Design the left-hand lengthwise member of the guard over a slope mower's engine and oil cooler. It runs 205 mm left of the machine's middle. Distances here are ahead of the rear hoop's axis, and heights are above the ground. At the rear it is welded to that hoop, a 32 mm tube that is 721 mm high there, slopes 21° down to the outside and is already in its bend. Crossbars join it to its opposite number at 509 mm ahead, 722 mm high, where a leg also props it from outside, and at 879 mm ahead, 612 mm high. It ends on a flat foot plate, 1100 mm ahead and 475 mm high. Below it a cover slopes from 655 mm high at 557 mm ahead to 575 mm high at 847 mm ahead. A cooler 356 mm wide must lift out between this member and its opposite number. Branches strike it, and people haul on it with 1 kN anywhere. 200 a year.

One bent tube can follow the whole line, so there is no joint between hoop and foot. It has three bends: about 20° down behind the cooler, 20° back to level, and 90° down to the foot. All have a 64 mm radius, twice the tube's diameter, so one bending die does them.

The tube is 32 x 2 mm in S235. The longest stretch without a prop runs 591 mm from the leg to the front foot, and 1 kN in its middle gives at most 148 N m. Over a section modulus of 1330 mm³ that is 111 MPa. With the rails' axes 410 mm apart, 378 mm stays clear between them, 11 mm on each side of the cooler.

The rear end is notched to sit on the hoop. The notch is 33.5 mm across and tilted by 21°, because the hoop is curving there and a notch of its own diameter would bind. The front end is cut square and stands on its plate.

The model, in CadQuery:

```python
"""Left cage rail.

x to the right from the rail's own axis, y forward, z up from the ground. The rear hoop's axis is at y = -107.
"""

import math
import cadquery as cq

T5 = 4.76
HULL_REAR = -125
BAR_W = 36
BAR_Y = HULL_REAR + BAR_W / 2
NOSE_TOP = 470
TUBE_D, TUBE_WALL, TUBE_R = 32, 2, 64
CAGE_Z = 722
CAGE_LOW = 612
CAGE_BENDS_Y, CAGE_FRONT = (432, 742), 993
COPE_BACK, HOOP_COPE = 9, 33.5  # tube ends stop short of the other tube's axis; the rails are notched to fit the hoop on its bend

RAIL_PATH = [(BAR_Y + COPE_BACK, CAGE_Z), (CAGE_BENDS_Y[0], CAGE_Z), (CAGE_BENDS_Y[1], CAGE_LOW), (CAGE_FRONT, CAGE_LOW), (CAGE_FRONT, NOSE_TOP + T5)]  # (y, z)
HOOP_FALL = 21  # the hoop's slope where the rails meet it


def bent_line(points, radius):
    line = cq.Workplane("YZ").moveTo(*points[0])
    corners = [cq.Vector(*p) for p in points]
    for before, corner, after in zip(corners, corners[1:], corners[2:]):
        way_in = (corner - before).normalized()
        way_out = (after - corner).normalized()
        setback = radius * math.tan(way_in.getAngle(way_out) / 2)
        start = corner - way_in * setback
        end = corner + way_out * setback
        line = line.lineTo(start.x, start.y).tangentArcPoint((end.x, end.y), relative=False)
    return line.lineTo(*points[-1]).wire()


tube = (
    cq.Workplane("XZ", origin=(0, *RAIL_PATH[0]))
    .circle(TUBE_D / 2)
    .circle(TUBE_D / 2 - TUBE_WALL)
    .sweep(bent_line(RAIL_PATH, TUBE_R))
)

fall = math.radians(HOOP_FALL)
rail_notch = (
    cq.Workplane(cq.Plane(origin=(0, BAR_Y, CAGE_Z - 0.8), xDir=(0, 1, 0), normal=(-math.cos(fall), 0, -math.sin(fall))))
    .circle(HOOP_COPE / 2)
    .extrude(TUBE_D, both=True)
)

result = tube.cut(rail_notch)
```
